At each corner of a pallet carrier, a post hangs from the underside of the side girder, 505 mm above the floor, and frames the wheel bay. It stands flush with the vehicle's end face. Its foot joins a 40 mm square steel sill whose underside is 95 mm above the floor. On its outer side lies a 6 mm steel window frame, welded to it. Two M6 screws come through that frame at 155 and 470 mm above the floor, 22 mm in from the vehicle's end face, and their tips stand out behind it. The post carries less than 10 kg, but must survive a kick of 1 kN at its foot from the side. Forty a year are needed.

Only the kick matters here: 1 kN at the foot of a 410 mm post. A 40 × 40 × 4 mm square tube in S355 takes it at about 70 MPa at the top weld, and 80 MPa at the upper screw hole just below. It also matches the sill, so the two meet flush and weld without filler pieces.

I saw it square to 410 mm. The window frame needs a flat face to lie on, which rules out round tube.

The screws go in after the frame is welded on, and their tips would strike the post before the heads pulled tight, so there is a 9 mm hole behind each, 60 and 375 mm above the foot. They go through both walls, so that one part serves either side of the vehicle.

The model, in FreeCAD:

```python
"""Corner leg. z = 0 is its foot, 95 mm above the floor; +y points to the vehicle's end face."""

import FreeCAD as App
import Part
from FreeCAD import Vector

RIGHT = Vector(1, 0, 0)
CLEAR = {3: 3.4, 4: 4.5, 5: 5.5, 6: 6.6, 8: 9, 10: 11, 12: 13.5, 16: 17.5}
HALF_L = 2750
BAY_Z = 505
LEG_TUBE = (40, 40, 4, 6)
LEG_Z = 95
WINDOW_SCREWS = [(2002, 152), (2325, 476), (2728, 470), (2728, 155)]


def rounded_bar(w, h, r, length):
    bar = Part.makeBox(w, h, length, Vector(-w / 2, -h / 2, 0))
    upright = [e for e in bar.Edges if abs(e.Vertexes[0].Z - e.Vertexes[-1].Z) > length / 2]
    return bar.makeFillet(r, upright)


def hollow(section, length):
    w, h, wall, r = section
    outside = rounded_bar(w, h, r, length)
    inside = rounded_bar(w - 2 * wall, h - 2 * wall, r - wall, length)
    return outside.cut(inside)


def holes(shape, points, way, d, depth):
    return shape.cut([Part.makeCylinder(d / 2, depth, p, way) for p in points])


def make_corner_leg():
    leg = hollow(LEG_TUBE, BAY_Z - LEG_Z)
    points = [Vector(-LEG_TUBE[0] / 2, y - HALF_L + LEG_TUBE[1] / 2, z - LEG_Z) for y, z in WINDOW_SCREWS[2:]]
    return holes(leg, points, RIGHT, CLEAR[8], LEG_TUBE[0])  # clear the screws' tips


result = make_corner_leg()
Part.show(result)
```
